On a 750 kg tracked machine, this part joins a frame rail to the tubular housing of a drive axle, which must come off for service. From the axle's centre line at the machine's middle (x outward, z up, in mm), it closes a 60 × 60 rail end at x 140 to 200, z 28 to 88, and its front face meets the rear of the 76 mm housing, which lies along x at z = 0. A level 10 mm rib backs it at z = 0 from x 194 to 283, an upright 10 mm plate meets its front at x 140 to 150, z 44 to 88, and the track, which runs in mud from x = 290 outward, pulls the axle rearward with up to 8.1 kN at x = 380, and in reverse just as hard, but rearward and 48° down; 600 are needed a year.

Driving forward, the track pulls the housing against this part, so a flat face can take the load and the fastening only has to stop the housing from tilting. In reverse, 8.1 kN × sin 48° = 6.0 kN of the pull runs down the face. To hold that by friction alone, at a coefficient of 0.15, the U-bolts would need 40 kN on the face, so an S235 block is welded to the front under the housing, at x 226 to 250 and z −50 to −20, 20 mm thick and hollowed to the housing's 38 mm radius. The hollow bears from 32° to 62° below level, which takes in the pull's 48°, and the housing still comes off forward. The block is tacked on against a 76 mm bar held to the face, so that the housing touches both, and then welded along its sides and underside.

The block makes the part handed, 300 of each. The program builds the left one; the right one is the same plate with the block on its other face. I cut the plate from 10 mm S235, which welds straight to the rail, the rib and the upright plate.

Two M10 U-bolts for a 76 mm tube hold the housing. Their 11 mm holes are 86 apart, at x 215 and 262. The outer edge is at 284, 6 short of the track, because driving forward the housing tilts about that edge: 8.1 kN × 96 mm = 780 N m. If the inner U-bolt holds this alone, 69 mm from the edge, each leg carries 5.6 kN, or about 97 MPa.

In reverse the 6.0 kN tilts the housing down over the block's outer edge, at x = 250: 6.0 kN × 130 mm = 780 N m again. The inner U-bolt is only 35 mm from there and would have to hold 22 kN, so I don't count on it. The gearbox, which is bolted between the two housings, has to hold this tilt: the two upper M10 screws of the housing's flange, 92 mm above its lower edge, then carry 4.2 kN each.

The top follows the rail up to z = 88. Below the rail the inner corner is cut away on a slant.

CAD program (build123d, mm):

```python
"""Left axle saddle; the right one is its mirror image. X outward from the machine's middle, Y up from the axle, Z forward."""

import math
from build123d import *

SIDES = (-1, 1)  # below, above the axle
SUB = Mode.SUBTRACT
AXLE = (462, 192)
BEAM_TOP = 160
FRAME_TUBE = (60, 60, 4.5)
RAIL_X = 170
SADDLE_T = 10
HOUSING_R = 38
RAIL_Z = BEAM_TOP + 1.5 * FRAME_TUBE[1]
RAIL_TOP, RAIL_IN = RAIL_Z + FRAME_TUBE[1] / 2, RAIL_X - FRAME_TUBE[0] / 2
U_BOLT_X, U_BOLT_R = (215, 262), HOUSING_R + 5
BLOCK_X, BLOCK_Y, BLOCK_T = (226, 250), (-50, -20), 20  # carries the housing in reverse, between the U-bolts


def line_through(corners, closed=True):
    """A wire through corners (x, y) or (x, y, radius)."""
    points, ends = [Vector(c[0], c[1]) for c in corners], []
    for k, p in enumerate(points):
        r = corners[k][2] if len(corners[k]) > 2 else 0
        a, b = (points[k - 1] - p).normalized(), (points[(k + 1) % len(points)] - p).normalized()
        half = math.radians(a.get_angle(b)) / 2
        ends.append((p + a * r / math.tan(half), p + (a + b).normalized() * (r / math.sin(half) - r), p + b * r / math.tan(half)) if r else (p, None, p))
    edges = []
    for k, (a, mid, b) in enumerate(ends):
        if (k or closed) and (ends[k - 1][2] - a).length > 1e-4:
            edges.append(Edge.make_line(ends[k - 1][2], a))
        if mid:
            edges.append(Edge.make_three_point_arc(a, mid, b))
    return Wire(edges)


def upright(wire):
    face = Face(wire)
    return face if face.normal_at().Z > 0 else -face


def outline(*corners):
    return upright(line_through(corners))


def flat(face, thickness, *holes):
    """A plate of that outline, with holes given as (diameter, points)."""
    with BuildPart() as piece:
        with BuildSketch():
            add(face)
            for d, points in holes:
                with Locations(*[p[:2] for p in points]):
                    Circle(d / 2, mode=SUB)
        extrude(amount=thickness)
    return piece.part


top = RAIL_TOP - AXLE[1]

plate = flat(outline((RAIL_IN, 24, 4), (195, -62, 8), (284, -62, 12), (284, 62, 12), (205, top, 8), (RAIL_IN, top)), SADDLE_T, (11, [(x, s * U_BOLT_R) for x in U_BOLT_X for s in SIDES]))

with BuildPart() as saddle:
    add(Solid.make_box(BLOCK_X[1] - BLOCK_X[0], BLOCK_Y[1] - BLOCK_Y[0], BLOCK_T, Plane((BLOCK_X[0], BLOCK_Y[0], SADDLE_T))))
    add(Solid.make_cylinder(HOUSING_R, 300, Plane((0, 0, SADDLE_T + HOUSING_R), z_dir=(1, 0, 0))), mode=SUB)  # the housing's hollow
    add(plate)

result = saddle.part
```
